A robot joint needs a front housing that carries the output bearing and bolts the joint to the arm, under 15 Nm of tilt and 22.5 Nm of peak torque. From the shoulder on which the arm's bracket seats (small pockets can be milled in it), the bracket's 42.5 mm bore runs 10 mm forward, with four M3 screws (67.5°, 112.5°, 247.5°, 292.5°) and two 3 mm dowels (80°, 100°) on a 49 mm circle; a bearing of 41 mm outside diameter lies 1.2 to 6.2 mm back, clamped from behind by an M42 x 0.5 nut; and a steel ring seats 6.5 mm back, with a 44.4 mm bore 3.2 mm deep, M3 threads at 135° and 315°, M2.5 threads at 45° and 225°, and two 2.5 mm dowels at 11.25° and 191.25°, on the same circle. A 35 mm flange turns in the front end, where a 35 x 1.5 mm O-ring must hold the grease; the body may be 55 mm across, and 1,500 are made a year.

Bearing seat, seal groove, nut thread and rear spigot must run true to each other, so all are turned in one chucking from 6061-T6. The part is then black anodised.

The bearing enters from behind and stops on a 2.7 mm wide shoulder, where the 41.01 mm seat meets the 35.6 mm nose bore. The O-ring's groove is 37.6 mm across, which squeezes the 1.5 mm cord to 1.3 mm, or 13%.

The rear spigot is 44.32 mm, 0.08 mm under its mating bore, because the tight nut spreads its 1.16 mm wall. The collar is 55 mm across. On its shoulder the M2.5 heads sink in 5 mm counterbores, 2.7 mm deep. A counterbore for the 5.5 mm M3 heads would break the collar's edge, so these stand proud and the bracket needs two pockets.

The model, in FreeCAD:

```python
"""Front housing, nose up: z = 0 is the rear end of its spigot, and the bracket's shoulder is at z = 9.5.

Names that end in _Z are heights above the whole joint's rear face, which lies 73 mm behind the spigot's end."""

import FreeCAD as App
import Part
from FreeCAD import Vector
from math import cos, radians, sin

COLLAR_D = 55
NOSE_D = 42.5
FLANGE_D = 35
BAND_Z = 76
SHOULDER_Z = 82.5
NOSE_Z = 92.5
EDGE, LEAD = 0.2, 0.3  # broken edge, lead-in
PRESS = 0.02
H7 = 0.01
FLANGE_GAP = 0.3
NOSE_FILLET = 0.4
SHOULDER_HOLE_R = 24.5
PROUD_ANGLES, SUNK_ANGLES, SUNK_DEPTH = (315, 135), (225, 45), 2.7
MOUNT_ANGLES = (67.5, 112.5, 247.5, 292.5)
MOUNT_PIN_ANGLES, MOUNT_PIN_D = (80, 100), 3
DOWEL_ANGLES, DOWEL_D, DOWEL_L = (11.25, 191.25), 2.5, 8
CLEARANCE = {2: 2.2, 2.5: 2.9, 3: 3.4}
SHOULDER_COUNTERBORE = 5
REAM_ROOM = 1  # under a pin in a blind hole
OUTPUT_OD = 41
OUTPUT_W = 5
BEARING_Z = 76.3
BEARING_TOP_Z = BEARING_Z + OUTPUT_W
SEAT_D = OUTPUT_OD + H7
NUT_D = 42
RELIEF_D, RELIEF_Z = NUT_D + 0.1, (BEARING_Z - 1.1, BEARING_Z - 0.1)
NOSE_BORE = FLANGE_D + 2 * FLANGE_GAP
SEAL_Z = 90.4
SEAL_GROOVE_D = 37.6
SEAL_GROOVE_W = 2
HEAD_PILOT_D, HEAD_PILOT_L, HEAD_PILOT_PLAY = 44.4, 3, 0.08  # the ring nut, once tight, spreads the spigot into most of this play


def polar(r, angle):
    return r * cos(radians(angle)), r * sin(radians(angle))


def spots(r, angles, z=0):
    return [Vector(*polar(r, a), z) for a in angles]


class Turned:
    """A turned shape: its outside and its bore from rear to front, as (diameter, height) or (diameter, height, chamfer).

    It keeps them as points in the XZ plane with the chamfers cut, and with z = 0 at its lowest face, which stands at self.base."""

    def __init__(self, outside, bore):
        self.base = outside[0][1]
        loop = [(Vector(c[0] / 2, 0, c[1] - self.base), c[2] if len(c) > 2 else 0) for c in outside + bore[::-1]]
        self.points = []
        for k, (corner, size) in enumerate(loop):
            beside = (loop[k - 1][0], loop[(k + 1) % len(loop)][0])
            self.points += [corner + (p - corner).normalize() * size for p in beside] if size else [corner]

    def section(self):
        return Part.Face(Part.makePolygon(self.points + self.points[:1]))


SEAL_GROOVE_Z = (SEAL_Z - SEAL_GROOVE_W / 2, SEAL_Z + SEAL_GROOVE_W / 2)
FRONT_HOUSING = Turned(
    [(HEAD_PILOT_D - HEAD_PILOT_PLAY, BAND_Z - HEAD_PILOT_L, LEAD), (HEAD_PILOT_D - HEAD_PILOT_PLAY, BAND_Z), (COLLAR_D, BAND_Z, EDGE), (COLLAR_D, SHOULDER_Z, LEAD),
     (NOSE_D, SHOULDER_Z), (NOSE_D, NOSE_Z, LEAD)],
    [(NUT_D, BAND_Z - HEAD_PILOT_L), (NUT_D, RELIEF_Z[0]), (RELIEF_D, RELIEF_Z[0]), (RELIEF_D, RELIEF_Z[1]),
     (SEAT_D, RELIEF_Z[1], LEAD), (SEAT_D, BEARING_TOP_Z), (NOSE_BORE, BEARING_TOP_Z), (NOSE_BORE, SEAL_GROOVE_Z[0]),
     (SEAL_GROOVE_D, SEAL_GROOVE_Z[0]), (SEAL_GROOVE_D, SEAL_GROOVE_Z[1]), (NOSE_BORE, SEAL_GROOVE_Z[1]), (NOSE_BORE, NOSE_Z, LEAD)])

shoulder = SHOULDER_Z - FRONT_HOUSING.base
housing = FRONT_HOUSING.section().revolve(Vector(0, 0, 0), Vector(0, 0, 1), 360)
nose_root = [e for e in housing.Edges
             if isinstance(e.Curve, Part.Circle)
             and abs(e.Curve.Radius - NOSE_D / 2) < 1e-3
             and abs(e.Curve.Center.z - shoulder) < 1e-3]
housing = housing.makeFillet(NOSE_FILLET, nose_root)

through = shoulder + 1
holes = []
for p in spots(SHOULDER_HOLE_R, PROUD_ANGLES):
    holes.append(Part.makeCylinder(CLEARANCE[3] / 2, through, p))
for p in spots(SHOULDER_HOLE_R, SUNK_ANGLES):
    holes.append(Part.makeCylinder(CLEARANCE[2.5] / 2, through, p))
for p in spots(SHOULDER_HOLE_R, SUNK_ANGLES, shoulder - SUNK_DEPTH):
    holes.append(Part.makeCylinder(SHOULDER_COUNTERBORE / 2, SUNK_DEPTH + 1, p))
for p in spots(SHOULDER_HOLE_R, MOUNT_ANGLES):
    holes.append(Part.makeCylinder(3 / 2, through, p))
for p in spots(SHOULDER_HOLE_R, MOUNT_PIN_ANGLES):
    holes.append(Part.makeCylinder(MOUNT_PIN_D / 2, through, p))
for p in spots(SHOULDER_HOLE_R, DOWEL_ANGLES, HEAD_PILOT_L):
    holes.append(Part.makeCylinder((DOWEL_D + PRESS) / 2, DOWEL_L / 2 + REAM_ROOM, p))

result = housing.cut(holes)
Part.show(result)
```
